This is the lower half of a small quadcopter's body; everything else hangs on it. x is forward, y left, z up from the floor, in mm.

- Upper half: 41.6 wide, x −55 to 50; joint at z 21, rising from x 4 to z 40 at x 14; screwed on at the arms' axes and at (46, ±26).
- Arm drums, 13.4 across, bore 5.5: at (26, ±25), z 32.3–39.8, swinging 81° to 180° from forward; at (−44, ±24.5), z 8.2–20.8, swinging 125° to 0°.
- 10 N at an arm's end, 88 out, against either limit.
- Beside each drum, inboard: a leaf spring 23.9 × 5 × 0.3, pushed in from above.
- Battery: 28.2 wide, underside z 19, entering at the tail.
- Battery housing: fixed at x −23.5 and 6, y ±17.5, z 21; 1.6 mm holes for locating pegs at (10.4, ±17.5).
- Battery plug: x 18 to 21.2, y −11.4 to −1.4, standing on the floor; the battery pushes it forward.
- Belly unit: below z 17 from x −9 to 26, below z 30.8 ahead; fixed at (−4.4, ±17.5) and (29.8, ±9).
- Lamp faces: 13.8 across, y ±22, z 40.
- Nose grille: 24 wide, from z 33.4 up to the joint.
- 100,000 a year.

So many posts, seats and slots on one piece call for injection moulding. I use ABS, which takes paint, with 1.2 mm walls. Everything inside points up, so the core forms it and the mould needs no slides.

The arms turn on hollow 5.3 mm posts. A screw from below passes up each post into the upper half, so the post is held at both ends when an arm bends it.

The 10 N push is 880 N mm. With the arm open, the front buttress meets its root at a lever of 5 to 8.5 mm about the axis, so it takes about 130 N on 23 mm², or 5.6 MPa. It runs forward into the nose screw's boss, which backs it. At the rear, the tail's corner is carried out to do the same job.

Folded is harder. The front arm then meets the end of the 1.2 mm side wall at a lever of only about 4.5 mm, which puts 196 N on 9 mm², or 22 MPa. ABS yields at about 40 MPa, so the edge isn't crushed, but I haven't worked out how the thin wall, the 2.2 mm buttress that joins it just behind that edge, and the floor bend. Put the 10 N on a folded front arm of the first mouldings before the part is released.

A solid front buttress would be up to 3.8 mm thick, three times the walls, and would sink or hold voids. So it's cored out from below, as the tail's corner is, to walls of about 1 mm, with 1.2 mm left at its top. Its face then spans 2 mm between the side walls, and the 5.6 MPa bends it to 17 MPa at most. The buttress is 3 mm wide where it meets the boss, which keeps the steel that forms the hole at least 0.9 mm thick.

Each spring drops between two posts. Ramps at their tops, 0.7 mm deep over 1.6 mm, bend the leaf as it goes down. Two rails carry the battery.

The model, in build123d:

```python
"""Lower shell."""

import math
from functools import cache
from build123d import *

WALL = 1.2
DRAFT = 1.0
LEAN = math.tan(math.radians(DRAFT))
PLAY = 0.1
PILOT = 1.1
CLEAR = 1.6
WELL = 3.2
WELL_BOSS = WELL + 2.2
SLIM_BOSS, FLANGE, PILOT_DEPTH = 3, 1.1, 4.6
PEG = 1.5
HALF_WIDTH, TAIL, NOSE, CORNER = 20.8, -55, 50, 3
FLOOR_Z, BELLY_Z, CHIN_Z = 6.5, 17, 30.8  # the underside: at the tail, over the belly, under the nose
BELLY_X, CHIN_X = -9, 26
LOW_SEAM, SEAM = 21, 40
SEAM_LINE = [(-90, LOW_SEAM), (4, LOW_SEAM), (14, SEAM), (90, SEAM)]
WING = [(11.5, 19), (25, 28.8, 14), (47, 30.4), (47, 0)]
LUG = [(-51.6, 17), (-50.6, 31.5, 6.5), (-37, 31.5, 7), (-18, 18)]
POD_Y, POD_X = 22, 62
POD = [(34, 3.4), (41.5, 8.1), (49, 9.4), (55, 9.1), (POD_X - 1, 8.3)]  # x, radius: tail, flank, crease, flank, mouth
POD_RING, POD_BLEND = (51, 0.7, 0.22), 4  # the line round each pod: x, width, depth; the cove between pod and back
FACE_R, FACE_FLANGE_R, FACE_SEAT = 6.2, 6.9, (59.4, 60.6)
GRILLE_HALF = 12
GRILLE_Z = 33.4
NOSE_SCREW, CHIN_SCREW, CHIN_HOLE = (46, 26), (29.8, 9), (29.8, 4, 8)
BAY_SCREW_X, BAY_PEG_X, BELLY_SCREW_X, SIDE_SCREW_Y = (-23.5, 6), 10.4, -4.4, 17.5
FRONT = dict(hinge=(26, 25), length=88.5, crank=5.5, hand=-1, heading=81, fold=99, drum=(32.3, 39.8), heel=7, rib=52, step=(8.5, 12), cup=28.6, root=39.8, top=40.9)
REAR = dict(hinge=(-44, 24.5), length=85.5, crank=9, hand=1, heading=125, fold=-125, drum=(8.2, 20.8), heel=12, rib=60, step=(14, 75), cup=5.3, root=18.3, top=17.8)
BEAM_HALF = 4.25
DRUM_R = 6.7
POST, HUB_R, DOWEL = 5.3, 3.95, 2.5  # the upper shell's boss dips into the post as a dowel
STOP_CORE, STOP_REACH = (TAIL + 2.15, 19.3), (5, 9)  # the front arm's open stop is drawn along the root's flank between these levers about the hinge; the body's side cuts it off at 8.5
LEAF_SEATS = (-7, 14.5)
LEAF_OVERHANG = 1.2
LEAF_WIDTH = 5
LEAF_THICK = 0.3
RAMP = 40
NOSE_BEND = 1.2
NOSE_FLANK = 0.35
LIFT = 0.45
PRELOAD = 0.4
LEAF_RAMP = (0.7, 1.6)  # the slopes at the top of its seats and of the drum, which bend it as it is pushed down: run and height
NOSE_HEIGHT = (2 * NOSE_BEND + LEAF_THICK) * (1 - math.cos(math.radians(RAMP))) + NOSE_FLANK * math.sin(math.radians(RAMP))
LEAF_ENDS = (LEAF_SEATS[0] - LEAF_OVERHANG, LEAF_SEATS[1] + LEAF_OVERHANG)
PACK_X = (-57.5, 18)
PACK_HALF = 14.1
PACK_Z = (19, 33.5)
PACK_BOARD_Z = 21
POWER_Y = -6.4
BAY_X = (-50, 19.6)


def outline(points, inset=0.0):
    """A face on XY through corners (x, y) or (x, y, radius), moved in by inset."""
    area = sum(a[0] * b[1] - b[0] * a[1] for a, b in zip(points, points[1:] + points[:1]))
    points = points if area > 0 else points[::-1]
    spots, ends, edges = [Vector(*p[:2]) for p in points], [], []
    for k, p in enumerate(points):
        u, v = (spots[k] - spots[k - 1]).normalized(), (spots[(k + 1) % len(spots)] - spots[k]).normalized()
        turn = math.atan2(u.cross(v).Z, u.dot(v))
        inward = Vector(-u.Y - v.Y, u.X + v.X).normalized()
        corner = spots[k] + inward * (inset / math.cos(turn / 2))
        r = max(p[2] - math.copysign(1, turn) * inset, 0.3) if len(p) > 2 else 0
        run = r * math.tan(abs(turn) / 2)
        ends.append((corner - u * run, corner + inward * math.copysign(r / math.cos(turn / 2) - r, turn), corner + v * run, r))
    for (a, m, b, r), after in zip(ends, ends[1:] + ends[:1]):
        edges += ([Edge.make_three_point_arc(a, m, b)] if r else []) + [Edge.make_line(b, after[0])]
    return Face(Wire(edges))


def both(half):
    """The whole outline from its left half."""
    return half + [(p[0], -p[1], *p[2:]) for p in half[::-1] if p[1]]


def oblong(x0, x1, y0, y1, r=0):
    return [(x, y, r) if r else (x, y) for x, y in ((x0, y0), (x1, y0), (x1, y1), (x0, y1))]


def block(points, z0, z1, inset=0.0, draft=DRAFT, edge=0.0):
    """A drafted prism that has its outline at z0 and narrows toward z1 (or widens, if draft is negative), where edge rounds it."""
    solid = Solid.extrude(Pos(0, 0, z0) * outline(points, inset), (0, 0, z1 - z0))
    way = (0, 0, math.copysign(1, z1 - z0))
    if draft:
        solid = solid.draft([f for f in solid.faces() if abs(f.normal_at().Z) < 0.5], Plane((0, 0, z0), z_dir=way), draft)
    return solid.fillet(edge, solid.faces().sort_by(Axis((0, 0, 0), way))[-1].edges()) if edge else solid


def across(points, y0=-60, y1=60, inset=0.0):
    """An outline in x and z, drawn out along y."""
    return Solid.extrude(Plane.XZ.offset(-y0) * outline(points, inset), (0, y1 - y0, 0))


def brick(x0, x1, y0, y1, z0, z1):
    return Solid.make_box(abs(x1 - x0), abs(y1 - y0), abs(z1 - z0), Plane((min(x0, x1), min(y0, y1), min(z0, z1))))


def peg(x, y, d, z0, z1, draft=DRAFT):
    """A drafted round that is d across at z1 and widens toward z0: a boss on its tip, or a hole on its floor."""
    plane, h = Plane((x, y, z0), z_dir=(0, 0, math.copysign(1, z1 - z0))), abs(z1 - z0)
    return Solid.make_cone(d / 2 + h * math.tan(math.radians(draft)), d / 2, h, plane) if draft else Solid.make_cylinder(d / 2, h, plane)


def turned(path):
    """A solid of revolution about x through (x, radius) points; a point in a list of its own is the middle of an arc."""
    spots = [(path[0][0], 0)] * bool(path[0][1]) + path + [(path[-1][0], 0)] * bool(path[-1][1])
    edges = [Edge.make_line(spots[-1], spots[0])]
    for k in range(len(spots) - 1):
        if isinstance(spots[k + 1], list):
            edges.append(Edge.make_three_point_arc(spots[k], spots[k + 1][0], spots[k + 2]))
        elif not isinstance(spots[k], list):
            edges.append(Edge.make_line(spots[k], spots[k + 1]))
    return Solid.revolve(Face(Wire(edges)), 360, Axis.X)


def pair(*shapes):
    """The left-hand shapes and their mirror images."""
    return [*shapes, *(s.mirror(Plane.XZ) for s in shapes)]


def united(first, *rest):
    for shape in rest:
        first = first + shape
    return first


def below(line, drop=0.0):
    """All that lies under a line in x and z."""
    return across([(x, z - drop) for x, z in line] + [(line[-1][0], -40), (line[0][0], -40)], -150, 150)


def hinge_place(arm, side=1, folded=0):
    return Pos(arm["hinge"][0], side * arm["hinge"][1]) * Rot(0, 0, side * (arm["heading"] + folded * arm["fold"]))


def body_plan(grow=0.0):
    return both([(TAIL - grow, HALF_WIDTH - CORNER + grow, 2), (TAIL + CORNER - grow, HALF_WIDTH + grow, 2), (NOSE + grow, HALF_WIDTH + grow)])


def pod(t):
    """The left lamp pod; inside, it ends in the groove for the pod's face."""
    tail, flank, crease, front, mouth = [(x, r - t) for x, r in POD]
    path = [(tail[0] + t, tail[1]), [flank], crease]
    if not t:
        x, width, depth = POD_RING
        path += [(x - width / 2, crease[1] - 0.03), (x, crease[1] - 0.04 - depth), (x + width / 2, crease[1] - 0.05), [front], mouth, (POD_X - 0.3, 7.6), (POD_X, FACE_R + 0.2), (POD_X + 0.2, 0)]
    elif t < WALL:
        path += [[front], mouth, (POD_X, FACE_R + 0.2), (POD_X + 0.2, 0)]
    else:
        back, lip = FACE_SEAT
        path += [(back - 1.3, 7.4), (back - 1.2, 5.9), (back - 0.05, 5.9), (back, FACE_FLANGE_R + PLAY), (lip, FACE_FLANGE_R + PLAY), (lip + 0.05, FACE_R + 0.2), (POD_X + 1, FACE_R + 0.2)]
    return Pos(0, POD_Y, SEAM) * Rot(-60, 0, 0) * turned(path)


@cache
def pod_blend():
    """The cove round the nose, where the left pod grows out of it; the rest of this shape lies just under the skin."""
    sink = POD_RING[2] + 0.05
    tail, flank, crease, front, mouth = [(x, r - sink) for x, r in POD]
    nose = across([(30, CHIN_Z + 0.6), (NOSE - 0.5, CHIN_Z + 0.6, 2.4), (NOSE - 0.5, 44.2, 4.2), (30, 44.2)], 5, POD_Y)
    shape = nose + Pos(0, POD_Y, SEAM) * Rot(-60, 0, 0) * turned([tail, [flank], crease, [front], mouth])
    joint = [e for e in shape.edges().filter_by(GeomType.BSPLINE) if e.center().Y < POD_Y - 1]
    return shape.fillet(POD_BLEND, joint) & brick(36, 58, 6, POD_Y - 1.5, 0, 60)


@cache
def lower_skin(t=0.0):
    """The lower shell's outer shape, or what lies t inside it."""
    rise = (SEAM + 2 - LOW_SEAM) * LEAN
    tub = block(body_plan(rise), SEAM + 2, FLOOR_Z + t, t, edge=1.8 - t)
    steps = [(-80, -5), (BELLY_X - 0.4, -5), (BELLY_X, BELLY_Z), (CHIN_X - 0.25, BELLY_Z), (CHIN_X, CHIN_Z), (NOSE + 0.5, CHIN_Z, 2.4), (NOSE + 0.8, 60), (-80, 60)]
    wings = block(both(WING), SEAM + 2, CHIN_Z + t, t - 4 * LEAN, edge=1.6 - t) - brick(0, 60, -17, 17, 20, 50)
    ear = block(LUG, LOW_SEAM + 2, FLOOR_Z + t, t - 2 * LEAN, edge=1.6 - t)
    return united(tub & across(steps, inset=t), wings, *pair(pod(t), ear), *([] if t else pair(pod_blend())))


def root_outline(arm):
    """The drum's tangents to the heel of an arm whose beam lies toward +y."""
    heel, points = arm["heel"], []
    for y, way in ((arm["crank"] - BEAM_HALF, -1), (arm["crank"] + BEAM_HALF, 1)):
        x = heel if way > 0 else heel + 4
        turn = math.atan2(y, x) + way * math.acos((DRUM_R - 0.3) / math.hypot(x, y))
        points.append([((DRUM_R - 0.3) * math.cos(turn), (DRUM_R - 0.3) * math.sin(turn)), (x, y)])
    return [*points[0], (heel + 4, points[1][1][1] - 2), *points[1][::-1]]


def in_body(arm, points, folded):
    """Points of an arm whose beam lies toward +y, where they lie on the left arm, open or folded."""
    return [tuple((hinge_place(arm, 1, folded) * Pos(x, arm["hand"] * y)).position)[:2] for x, y in points]


def flank(arm, *points):
    """Points (along, off) the flank of the left arm's root that leads as it opens; along is the lever about the hinge."""
    start, end = (Vector(*p) for p in root_outline(arm)[:-3:-1])
    u = (end - start).normalized()
    return in_body(arm, [tuple(start + u * a + Vector(-u.Y, u.X) * b)[:2] for a, b in points], 0)


def arm_slot(arm, z0, z1):
    """The opening that the left arm swings in; its edge stops the folded arm."""
    (hx, hy), (start, end) = arm["hinge"], root_outline(arm)[:2]
    edge = in_body(arm, [(end[0] + 8, end[1] - 0.04), (end[0], end[1] - 0.04), (start[0], start[1] - 0.04)], 1)
    rest = [(hx + 13.4, hy - 3), (hx + 13.4, 40)] if arm is FRONT else [*flank(arm, (2, 0.03), (14, 0.03)), (hx - 16, 40)]
    return block([*edge, *rest, (edge[0][0], 40)], z0, z1, draft=-0.6)


def leaf_place(arm):
    """The left detent spring's face, behind its nose."""
    (x, y), (low, high) = arm["hinge"], arm["drum"]
    z = high - 0.7 - LEAF_WIDTH / 2
    return x, y - DRUM_R + (z - low) * LEAN + LIFT + PRELOAD - NOSE_HEIGHT, z


def leaf_seats(arm, floor):
    """Two posts behind the ends of the left detent spring, each with a ramp at its top, a ledge under the spring and a stop beside it."""
    (x, y, z), (run, height) = leaf_place(arm), LEAF_RAMP
    back, top, seats = y - LEAF_THICK, z + LEAF_WIDTH / 2, []
    for s, seat, tip in zip((-1, 1), LEAF_SEATS, LEAF_ENDS):
        end = x + tip + s * PLAY
        post = block(oblong(*sorted((x + seat, end + 1.1 * s)), back - 1.4, y + 1.6), top, floor, draft=-0.6)
        pocket = oblong(*sorted((x, end)), back, y + 3)
        ramp = Solid.make_loft([(Pos(0, 0, h) * outline(oblong(*sorted((x, end + s * wide)), back - deep, y + 3))).outer_wire() for h, wide, deep in ((top - height, -0.05, 0), (top + 0.1, 0.35, run + 0.05))])
        seats.append(post - block(pocket, z - LEAF_WIDTH / 2, z + 5, draft=-0.6) - ramp)
    return seats


def front_stop(t=0.0):
    """The buttress that the open front left arm meets, which runs forward to the nose screw's boss; or the hole that cores it out from below, to walls t thick"""
    (near, far), (x, y) = STOP_REACH, NOSE_SCREW
    face = flank(FRONT, (near, 0.03), (far, 0.03), (far, 2.6))
    return block([*face, (x - 2, y + 1.5), (x - 2, y - 1.5), *flank(FRONT, (near, 2.2))], CHIN_Z - 1 if t else CHIN_Z + 0.7, SEAM - 1 - WALL * bool(t), t, draft=0.5)


def rear_stop():
    """The tail's left corner, carried out to the flank of the open rear arm"""
    hx, hy = REAR["hinge"]
    corner = block(oblong(TAIL, hx, PACK_HALF, hy), LOW_SEAM, FLOOR_Z, edge=1.8)
    face, inside, back, end = hx - 6.4, HALF_WIDTH - WALL - 0.2, TAIL + 2, leaf_place(REAR)[1] - 2
    return corner - block([(TAIL - 1, 0), (0, 0), (0, 30), (face, 30), (face, inside), (back, inside), (back, end), (TAIL - 1, end)], FLOOR_Z + WALL, LOW_SEAM + 1, draft=-0.5)


def stop_core(grow=0.0):
    """The hole that cores the rear stop out from below, up to the spring's ledge"""
    return peg(*STOP_CORE, 1.6 + 2 * grow, FLOOR_Z - 1, leaf_place(REAR)[2] - LEAF_WIDTH / 2 - WALL + grow, 0.6)


def fold_stop(arm, floor, top):
    """A buttress behind the edge of the slot, which the left arm's root meets when it is folded."""
    start, end = (Vector(*p) for p in root_outline(arm)[:2])
    u = (end - start).normalized()
    corners = [start + u * a + Vector(u.Y, -u.X) * b for a, b in ((1.8, 0.2), (9, 0.2), (9, 2.4), (1.8, 2.4))]
    return block(in_body(arm, [(c.X, c.Y) for c in corners], 1), top, floor, draft=-0.6)


def shell_screws():
    """Where the left shell screws stand: x, y, and the height at which the shells' bosses meet."""
    return [(*arm["hinge"], arm["drum"][1] - DOWEL) for arm in (FRONT, REAR)] + [(*NOSE_SCREW, SEAM - 0.1)]


def lower_openings():
    """Slots for the arms, the sill of the battery's way in, the notch for the grille."""
    return [*pair(arm_slot(FRONT, CHIN_Z + WALL, 45), arm_slot(REAR, FLOOR_Z + WALL, 25)),
            block(oblong(TAIL - 2, TAIL + 3, -PACK_HALF - 0.4, PACK_HALF + 0.4), PACK_Z[0] - 0.2, 25, draft=-DRAFT),
            block(oblong(NOSE - 3, NOSE + 3, -GRILLE_HALF - PLAY, GRILLE_HALF + PLAY), GRILLE_Z - PLAY, 45, draft=-DRAFT)]


def lower_wells():
    """The lower shell's left screw wells: x, y, the underside, the seat of the screw's head."""
    return [(x, y, low, z - FLANGE) for (x, y, z), low in zip(shell_screws(), (CHIN_Z - 1, FLOOR_Z - 1, CHIN_Z - 1))]


@cache
def make_lower_shell():
    with BuildPart() as shell:
        add(lower_skin())
        add(lower_skin(WALL), mode=Mode.SUBTRACT)
        add(below(SEAM_LINE), mode=Mode.INTERSECT)
        add(pair(rear_stop()))
        add(lower_openings(), mode=Mode.SUBTRACT)
        # Hinge posts on their thrust pads
        inside = []
        for arm, floor in ((FRONT, CHIN_Z + 0.7), (REAR, FLOOR_Z + 0.7)):
            (x, y), (low, high) = arm["hinge"], arm["drum"]
            post = peg(x, y, POST, floor, high, 0.6)
            post = post.chamfer(0.3, None, post.edges().sort_by(Axis.Z)[-1:]) - peg(x, y, SLIM_BOSS + 0.12, high + 1, high - DOWEL, 0.5)
            inside += [post, peg(x, y, 2 * HUB_R, floor, low - PLAY, 0), brick(x - 4.4, x + 4.4, y - 5, y - 1, floor, low - PLAY)]
        # Front arms' stops, spring seats, bosses for the nose, the battery bay and the belly, rails under the battery, ribs behind the grille
        clipped = [front_stop(), fold_stop(FRONT, CHIN_Z, SEAM - 1), *leaf_seats(FRONT, BELLY_Z), *leaf_seats(REAR, FLOOR_Z), peg(*NOSE_SCREW, WELL_BOSS, CHIN_Z - 2, SEAM - 0.1)]
        clipped += [block([(x - 1.7, SIDE_SCREW_Y - 1.7, 1.6), (x + 1.7, SIDE_SCREW_Y - 1.7, 1.6), (x + 1.7, y), (x - 1.7, y)], LOW_SEAM, FLOOR_Z, draft=-0.5)
                    for x, y in ((BAY_SCREW_X[0], SIDE_SCREW_Y + 1.8), (BAY_SCREW_X[1], 22), (BELLY_SCREW_X, 22))]
        clipped.append(block(oblong(BAY_PEG_X - 0.9, BAY_PEG_X + 0.9, SIDE_SCREW_Y - 1, 22), LOW_SEAM, FLOOR_Z, draft=-0.5))
        inside.append(peg(BAY_PEG_X, SIDE_SCREW_Y, PEG - 0.1, LOW_SEAM - 0.5, LOW_SEAM + 1.6, 2))
        clipped += [block(oblong(TAIL, PACK_X[1] - 1, 8.4, 9.5), PACK_Z[0] - PLAY, FLOOR_Z, draft=-0.5), block(oblong(NOSE - 5.5, NOSE - 2.2, 7.4, 8.5), CHIN_Z + 4, CHIN_Z, draft=0)]
        add(pair(*inside))
        plug_rib = block(oblong(BAY_X[1] + 1.7, CHIN_X, POWER_Y - 0.6, POWER_Y + 0.6), PACK_BOARD_Z + 1.6, BELLY_Z, draft=-0.5)  # takes the battery's push
        for feature in [*pair(*clipped), plug_rib]:
            add(feature & lower_skin(WALL / 2))
        # Lips that line the upper shell up
        lip = HALF_WIDTH - WALL - 0.15
        add(pair(brick(-18, -11, lip - 1.1, lip, LOW_SEAM - 1, LOW_SEAM + 1.5), block(oblong(-18, -11, lip - 1.1, lip + 0.5), LOW_SEAM, FLOOR_Z, draft=-0.5) & lower_skin(WALL / 2)))
        holes = [h for x, y, low, seat in lower_wells() for h in (peg(x, y, WELL, low, seat, 0.6), peg(x, y, CLEAR, seat, seat + 2, 0))]
        holes += [peg(x, SIDE_SCREW_Y, PILOT, LOW_SEAM, LOW_SEAM - depth, 0.5) for x, depth in zip(BAY_SCREW_X, (6, PILOT_DEPTH))]
        holes += [peg(BELLY_SCREW_X, SIDE_SCREW_Y, PILOT, LOW_SEAM + 1, BELLY_Z - 1, 0.5), peg(*CHIN_SCREW, CLEAR, CHIN_Z - 1, CHIN_Z + 2, 0)]
        holes.append(brick(FACE_SEAT[0] - 1.5, FACE_SEAT[0] + 0.2, POD_Y - 0.7, POD_Y + 0.7, SEAM - FACE_FLANGE_R, SEAM))
        add(pair(*holes, stop_core(), front_stop(1)) + [cable_hole(CHIN_Z - 1, CHIN_Z + 2)], mode=Mode.SUBTRACT)
    return shell.part


def cable_hole(z0, z1):
    x, length, width = CHIN_HOLE
    return block(oblong(x - length / 2, x + length / 2, -width / 2, width / 2, 1), z0, z1, draft=0)


result = make_lower_shell()
```
